The coolant tank of a bench chiller holds 3 L of water or glycol mixture at down to -15 °C, and users wipe it out by hand. This part forms its floor and its two ends. Datum: middle of the floor's underside; x to the right, y to the front, z up.

- The tank is 127 mm wide and 279 mm long inside.
- Two separate sides, 1 mm thick and 281 mm long, close it at x = ±63.5. Their lower corners have a 4 mm radius. At z = 128 they turn outward in 12 mm lips over their whole length.
- The cabinet's deck lies at z = 132. A foam tape 10 mm wide, squeezed to 4 mm, seals the tank's rim against it.
- Four fittings with 13 mm spigots enter the floor at (-22, -127), (-15, 65), (35, 40.8) and (53, -10).
- A 13 mm tube enters the rear end at x = -44, z = 13.5.
- All joints must stay watertight for the chiller's life.

1,000 are needed a year.

Floor and ends are one strip of 1 mm 304 sheet, laser cut and folded. Apart from the fittings, that leaves one seam along each side to TIG weld, and none across the floor. 304 withstands water and glycol, and takes passivation after welding.

The floor bends have a 3 mm inside radius, which a cloth can follow. Outside that makes 4 mm, matching the sides' corners, so the weld follows one continuous edge.

The ends rise to z = 128, which leaves the tape its 4 mm under the deck. There they turn outward in 12 mm lips, wide enough for the 10 mm tape; they stiffen the rim and keep the mouth clear. The sides' lips end at y = ±140.5, so end lips that stopped at x = ±63.5 would leave a gap of 12 x 11 mm under the tape at each corner, and the rim would not seal. Each end lip therefore has a flat ear at both ends, 12 mm long and 10.7 mm deep, which makes it 151 mm long. The ears start at y = ±140.8: the 0.3 mm between them and the sides' lips lets the sides in when a fold is slightly off. A slit, also 0.3 mm wide, frees each ear from the bend. The side seams run on between the lips, fill gaps and slits, and are ground flush under the tape.

The five holes are 13.2 mm, so the 13 mm fittings drop in with 0.1 mm all round for welding. They are cut in the flat sheet. The two nearest a bend stay 2.9 mm clear of it, so folding does not pull them oval.

The model, in build123d:

```python
"""Tank trough."""

from build123d import *

UP = (Align.CENTER, Align.CENTER, Align.MIN)
Y = Vector(0, 1, 0)
Z = Vector(0, 0, 1)
BOTH = (-1, 1)
HEIGHT = 559
SHEET = 1.2
STAINLESS = 1
RELIEF = 1.5
SHELF_Z = 240
SHELF_TOP = SHELF_Z + SHEET
TOP_Z = HEIGHT - STAINLESS
PORT_X = 44
TANK_W = 127
TANK_L = 279
TANK_H = 127
TANK_Y = 30
TANK_R = 3
TANK_LIP = 12
EAR_GAP = 0.3  # from the ears to the sides' lips and to the bend; the weld fills it
GASKET_GAP = 4
SPIGOT_D = 13
TANK_TOP = TOP_Z - GASKET_GAP
TANK_Z = TANK_TOP - TANK_H - STAINLESS
TANK_OUT_L = TANK_L + 2 * STAINLESS
JET_Z = TANK_Z + 13.5
PUMP_AT = Vector(-22, -23, SHELF_TOP)
BARB_D = 13
RETURN_TUBE = (BARB_D, 2)
FEED_AT, WELL_AT = (PUMP_AT.X, -97), (-15, 95)
WIDE_LINE = (8, 0.75)
CAPILLARY = (2, 0.5)
LAP = 11
BRAZE_PLAY = 0.1
STUB_END_X = 71
SUCTION_AT = (-135, 140)
COIL_X = 53
LAYER_GAP = 18
TAIL_Z = 335
INNER_X = COIL_X - LAYER_GAP
COIL_OUT = (COIL_X, 20)
SOCKET_X = STUB_END_X - LAP
RISER_X = 92
SUCTION_Z = 280
SUCTION_ROUTE = [(SOCKET_X, *SUCTION_AT), (RISER_X, *SUCTION_AT), (RISER_X, SUCTION_AT[0], SUCTION_Z), (*COIL_OUT, SUCTION_Z), (*COIL_OUT, TAIL_Z + LAP)]
SUCTION_RUN = (Vector(SUCTION_ROUTE[3]) - SUCTION_ROUTE[2]).normalized()
BESIDE = Z.cross(SUCTION_RUN) * (WIDE_LINE[0] + CAPILLARY[0] + BRAZE_PLAY) / 2
COIL_IN = (INNER_X, COIL_OUT[1] + BESIDE.Y - (LAYER_GAP + BESIDE.X) * SUCTION_RUN.Y / SUCTION_RUN.X)


def facing(point, way):
    return Plane(point, z_dir=way).location


def flange(at, out, up, length, height, t=SHEET, r=None, relief=RELIEF):
    """Right-angle flange with bend reliefs; `at` is the middle of its outside corner."""
    r = r or t
    plane, reach = Plane(at, x_dir=out, z_dir=out.cross(up)), r + 1.5 * t
    with BuildSketch(plane) as gap:
        Rectangle(reach, t, align=(Align.MAX, Align.MIN))
    extrude(gap.sketch, length / 2 + relief, both=True, mode=Mode.SUBTRACT)
    with BuildSketch(plane) as section:
        Polygon((-reach, 0), (0, 0), (0, height), (-t, height), (-t, t), (-reach, t), align=None)
        fillet(section.vertices().sort_by_distance((0, 0))[0], r + t)
        fillet(section.vertices().sort_by_distance((-t, t))[0], r)
    extrude(section.sketch, length / 2, both=True)


def pierce(points, way, d, t=SHEET):
    """Holes that enter a sheet at the points."""
    with Locations([facing(p, way) for p in points]):
        Cylinder(d / 2, t + 1, align=UP, mode=Mode.SUBTRACT)


def floor_holes():
    return [(x, y - TANK_Y, 0) for x, y in (FEED_AT, WELL_AT, COIL_IN, COIL_OUT)]


height = TANK_TOP - TANK_Z
with BuildPart() as trough:
    Box(TANK_W, TANK_OUT_L, STAINLESS, align=UP)
    for j in BOTH:
        flange((0, j * TANK_OUT_L / 2, 0), Y * j, Z, TANK_W, height, STAINLESS, TANK_R)
        flange((0, j * TANK_L / 2, height), Z, Y * j, TANK_W, TANK_LIP, STAINLESS)
        ear = TANK_LIP - STAINLESS - EAR_GAP
        for i in BOTH:  # ears shut the rim's corners; a slit frees each from the bend
            with Locations((i * (TANK_W + TANK_LIP) / 2, j * (TANK_L / 2 + TANK_LIP - ear / 2), height - STAINLESS)):
                Box(TANK_LIP, ear, STAINLESS, align=UP)
            with Locations((i * (TANK_W + EAR_GAP) / 2, j * (TANK_OUT_L + STAINLESS) / 2, height - STAINLESS)):
                Box(EAR_GAP, STAINLESS, STAINLESS, align=UP, mode=Mode.SUBTRACT)
    pierce(floor_holes(), Z, SPIGOT_D + 0.2)
    pierce([(-PORT_X, -TANK_OUT_L / 2, JET_Z - TANK_Z)], Y, RETURN_TUBE[0] + 0.2)

result = trough.part
```
